We need the plate that closes the underside of an actuator's gear case. The 60 kg unit also stands on it, so nothing may stick out below. The case rim is 314 x 152 mm with 4 mm corners, and a 1 mm gasket lies between. Take the screw axis as datum, 76 mm from the left end on the centreline. Tapped M6 holes, 14 deep, are at (-67, ±45), (106.7, ±62) and (223.3, ±62). Two 6 mm dowels at (165, -67) and (70, 67) stand 5 mm proud of the gasket.

At (105, 0) the plate also steadies the foot of a gear's pin: 11.9 mm across, reaching 4.5 mm past the gasket, with up to 300 N sideways. There is grease inside and rain outside. 300 a year.

The plate has to be flat, stiff and deep enough for blind seats, because a through hole would leak grease. I laser-cut it from 8 mm S235 to the case's outline.

The pin's seat is 12 mm across and 5 mm deep. That leaves 0.5 mm under the pin's foot and 3 mm of steel below it. The 0.1 mm of play lets the foot enter while the dowels do the locating. The dowel holes are 6 mm deep and leave 2 mm, so the dowels cannot fall out. Seat and dowel holes are milled in one set-up, since their distance to each other sets how straight the gear's pin stands.

The six screw holes are 6.6 mm with 14 mm countersinks from below. The heads sit under the surface and the unit stands on the plate alone.

The model, in build123d:

```python
"""Bottom cover."""

import math
from build123d import *

MOTOR_X = 165
CLEAR = {3: 3.4, 4: 4.5, 5: 5.5, 6: 6.6, 8: 9, 10: 11, 12: 13}
COVER_T = 8
COVER_SINK = 14
CASE_L, CASE_W, CASE_R = 314, 152, 4
CASE_X = (CASE_L - CASE_W) / 2  # its middle; the screw stands half a width from the left end
MOTOR_PCD = 165
MOTOR_BOLTS = [(MOTOR_X + x, y) for x, y, _ in (p.position for p in PolarLocations(MOTOR_PCD / 2, 4, 45))]
PILLARS = [(x, math.copysign(62, y)) for x, y in MOTOR_BOLTS]
END_POSTS, DOWELS = [(-67, -45), (-67, 45)], [(MOTOR_X, -67), (70, 67)]
COVER_SCREWS = END_POSTS + PILLARS
DOWEL_SEAT = 6
MODULE = 2
IDLER_TEETH = 40
WHEEL_TEETH = 65
IDLER_X = MODULE * (WHEEL_TEETH + IDLER_TEETH) / 2
IDLER_PIN_FOOT = 12
IDLER_PIN_SEAT = 5
FLIP = Rot(180, 0, 0)


def section(*corners):
    """Half section of a round piece, from corners (diameter, z) or (diameter, z, chamfer)."""
    points = []
    for k, (d, z, *chamfered) in enumerate(corners):
        here = Vector(d / 2, z)
        beside = [Vector(c[0] / 2, c[1]) for c in (corners[k - 1], corners[(k + 1) % len(corners)])]
        points += [here + (p - here).normalized() * chamfered[0] for p in beside] if chamfered else [here]
    with BuildSketch(Plane.XZ) as half:
        Polygon(*points, align=None)
    return half.sketch


def seat(d, depth):
    """What a bored seat with a lead-in takes away, from z = 0 down."""
    with BuildPart() as hole:
        revolve(section((0, 0), (d + 1, 0), (d, -0.5), (d, -depth), (0, -depth)), Axis.Z)
    return hole.part


def case_outline(grow=0.0):
    with BuildSketch() as outline:
        with Locations((CASE_X, 0)):
            RectangleRounded(CASE_L + 2 * grow, CASE_W + 2 * grow, CASE_R + grow)
    return outline.sketch


with BuildPart() as cover:
    extrude(case_outline(), COVER_T)
    with Locations(*[Pos(x, y) * FLIP for x, y in COVER_SCREWS]):
        CounterSinkHole(CLEAR[6] / 2, COVER_SINK / 2, counter_sink_angle=90)
    with Locations(*[(x, y, COVER_T) for x, y in DOWELS]):
        Hole(3, DOWEL_SEAT)
    with Locations((IDLER_X, 0, COVER_T)):
        add(seat(IDLER_PIN_FOOT, IDLER_PIN_SEAT), mode=Mode.SUBTRACT)

result = cover.part
```
